A see-through hood covers the loading bay of a wafer machine. Its roof and front are one bent 6 mm acrylic sheet. This part closes the right side. 20 a year.

Datum: the roof's underside and the front's inner face.

- Roof and front meet in a bend with a 16 mm inside radius.
- The hood ends 423 mm behind the datum and 322 mm below it. It closes down to 2 mm above a steel sill.
- The part stands between roof and front, flush with the sheet's side edge, and is fixed to both.
- It carries a safety switch's magnet block on its inside, with two M3 screws 378 and 400 mm behind the datum and 301.5 mm below it. Their button heads, 5.7 mm wide, lie outside, and the screws are set in epoxy. The switch works up to 6 mm away; the gap is set at 3 mm.
- The hood is lifted by hand many times a day.

The part joins acrylic and must be seen through, so it is acrylic too: the same smoked 6 mm sheet, which cements into a strong joint and moves equally with temperature. It is laser-cut, 423 × 322 mm, and stays flat.

The upper front corner has a 16 mm radius to follow the inside of the bend. The cement then has contact all along roof and front, and the cheek stiffens the bent sheet against racking when it is lifted at one corner. The lower edge is straight and ends with the hood.

The magnet block's holes are 4.5 mm for M3 screws. The play keeps the threads off the acrylic and lets the block be set to its 3 mm gap. The epoxy then fills the play, holds the setting and backs the heads, which overlap the holes by only 0.6 mm all round. The holes lie 20.5 mm above the lower edge, far enough not to split it. The cheek is annealed before cementing, because cement cracks acrylic that holds stress from cutting.

The model, in FreeCAD:

```python
"""Right cheek. Its inner face is at x = 0, the hood's rear edge at y = 0 and the roof's top face at z = 0; the brief's datum is at y = -423, z = -6."""

import FreeCAD as App
import Part
from FreeCAD import Vector

X = Vector(1, 0, 0)


def pair(half, middle=0):
    return (middle - half, middle + half)


CLEARANCE = {3: 3.4, 4: 4.5, 5: 5.5, 6: 6.6, 8: 9}
WIDTH = 420
HEIGHT = 1180
SILL = 850
HOOD_LINE = 430
HALF = WIDTH / 2
ACRYLIC, HOOD_R, REST = 6, 22, 2
HOOD_REAR = HOOD_LINE - 1
MAIN_H = HEIGHT - SILL - REST
ACTUATOR_HOLES = pair(11)
ACTUATOR = (18, 13)
SILL_SWITCH_Y, SILL_SWITCH_H, SWITCH_GAP = 395, 13, 3
ACTUATOR_AT = Vector(HALF - ACRYLIC, SILL_SWITCH_Y, SILL + SILL_SWITCH_H + SWITCH_GAP + ACTUATOR[1] / 2)


def holes(shape, points, way, d, depth):
    return shape.cut([Part.makeCylinder(d / 2, depth, p, way) for p in points])


def cheek(depth):
    plate = Part.makeBox(ACRYLIC, depth - ACRYLIC, MAIN_H - ACRYLIC, Vector(0, ACRYLIC - depth, -MAIN_H))
    corner = Vector(ACRYLIC / 2, ACRYLIC - depth, -ACRYLIC)
    edges = [e for e in plate.Edges if (e.CenterOfMass - corner).Length < 0.01]
    return plate.makeFillet(HOOD_R - ACRYLIC, edges)


p = cheek(HOOD_REAR)
points = [Vector(0, ACTUATOR_AT.y - HOOD_REAR + y, ACTUATOR_AT.z - HEIGHT) for y in ACTUATOR_HOLES]
p = holes(p, points, X, CLEARANCE[4], ACRYLIC)

result = p
Part.show(result)
```
